The screen on our cart hangs from two links with upright hinges. This part is the hinge pin between one link's end and whatever turns above it.

Below, it stands in a steel hub, 30.2 mm bore and 41 mm high, where a set screw at half height must be able to grip it. Above, an identical bore in a second 41 mm hub turns on it by hand through 90°. That hub rests on a plastic washer, 48 mm outside, 31 mm inside, 1 mm thick. A hardened 5 mm m6 pin, 16 mm long, has to stand up 6 mm at 19.5 mm radius and end the swing. A bought end washer, 36 mm across and held by an M6 x 16 countersunk screw, keeps the upper hub on.

The worst hinge carries about 22 Nm of bending and 70 N down. Make 40 a year.

Everything but the stop pin's hole lies on one axis, so I turn the pivot in one piece from 7075 bar and anodise it. It is a 30 mm stem with a flange in the middle.

The lower stem is 41 mm long and fills its hub. The upper one is 42.2 mm: washer, hub and 0.2 mm, so the end washer tightens on the stem and never on the hub. Its end has an M6 thread.

Bending is mild: 22,000 / 2,651 = 8 MPa in a 30 mm stem. The bores set the diameter, not the load. I choose 7075 because it is hard for an aluminium, with a set screw biting below and a steel hub rubbing above.

The flange is 48 mm across, to carry the whole washer, and 13 mm thick. That depth comes from the stop pin: 10 mm of it is pressed in, and the drill's point needs about 2 mm more. The hole is reamed to 4.98 mm, so that an m6 pin is always tight, and leaves 2 mm of metal to the flange's rim.

The part in build123d (millimetres):

```python
"""Pivot."""

import math
from build123d import *

POST = 30
HUB = 50
THRUST = 1
HUB_HEIGHT = 41  # 5 over and under the link's tube, which is welded to the hub with a bead of 2 that clears thrust washer and pivot
STOP_PIN_RADIUS = 19.5
STOP_ROOT = 10
END_PLAY = 0.2
STOP_BORE = 4.98  # an undersize dowel reamer, for a press fit
PIVOT_FLANGE = 13
PITCH = {2: 0.4, 2.5: 0.45, 3: 0.5, 4: 0.7, 5: 0.8, 6: 1, 8: 1.25, 10: 1.5, 12: 1.75}
THREAD_DEPTH, DOWEL_DEPTH = {3: 7, 4: 8.5, 5: 12, 6: 14, 8: 18}, 7  # of blind holes


def tan(angle):
    return math.tan(math.radians(angle))


def half_section(*corners):
    """A sketch on XZ through (r, z) corners; a third number chamfers that corner."""
    points = []
    for before, corner, after in zip(corners[-1:] + corners[:-1], corners, corners[1:] + corners[:1]):
        here = Vector(*corner[:2])
        points += [here + (Vector(*other[:2]) - here).normalized() * corner[2] for other in (before, after)] if len(corner) > 2 else [here]
    with BuildSketch(Plane.XZ) as section:
        Polygon(*points, align=None)
    return section.sketch


def cut_at(places, *corners):
    with BuildPart() as cutter:
        revolve(half_section(*corners), Axis.Z)
    with Locations(*places):
        add(cutter.part, mode=Mode.SUBTRACT)


def pilot_hole(d, depth, tapped):
    """Diameter and depth of what is drilled for a blind hole."""
    return (round(d - PITCH[d], 1), depth + 3 * PITCH[d]) if tapped else (round(d - 0.2, 1), depth + 0.5)


def blind_holes(places, d, depth, tapped):
    """Tapped or reamed to depth, with the pilot hole and its point beyond."""
    pilot, bottom = pilot_hole(d, depth, tapped)
    cut_at(places, (0, 1), (d / 2, 1), (d / 2, -depth), (pilot / 2, -depth), (pilot / 2, -bottom), (0, -bottom - pilot / 2 / tan(59)))


def tapped_holes(places, d):
    blind_holes(places, d, THREAD_DEPTH[d], True)


def dowel_holes(places, d, depth=DOWEL_DEPTH):
    blind_holes(places, d, depth, False)


STOP_SEAT, PIVOT_TOP = Pos(STOP_PIN_RADIUS, 0, 0), Pos(0, 0, THRUST + HUB_HEIGHT + END_PLAY)


def plain_pivot():
    r, low, top = POST / 2, -PIVOT_FLANGE - HUB_HEIGHT, PIVOT_TOP.position.Z
    with BuildPart() as pivot:
        revolve(half_section((0, low), (r, low, 1), (r, -PIVOT_FLANGE), (HUB / 2 - 1, -PIVOT_FLANGE), (HUB / 2 - 1, 0), (r, 0), (r, top, 1), (0, top)), Axis.Z)
    return pivot.part


with BuildPart() as pivot:
    add(plain_pivot())
    tapped_holes([PIVOT_TOP], 6)
    dowel_holes([STOP_SEAT], STOP_BORE, STOP_ROOT)

result = pivot.part
```
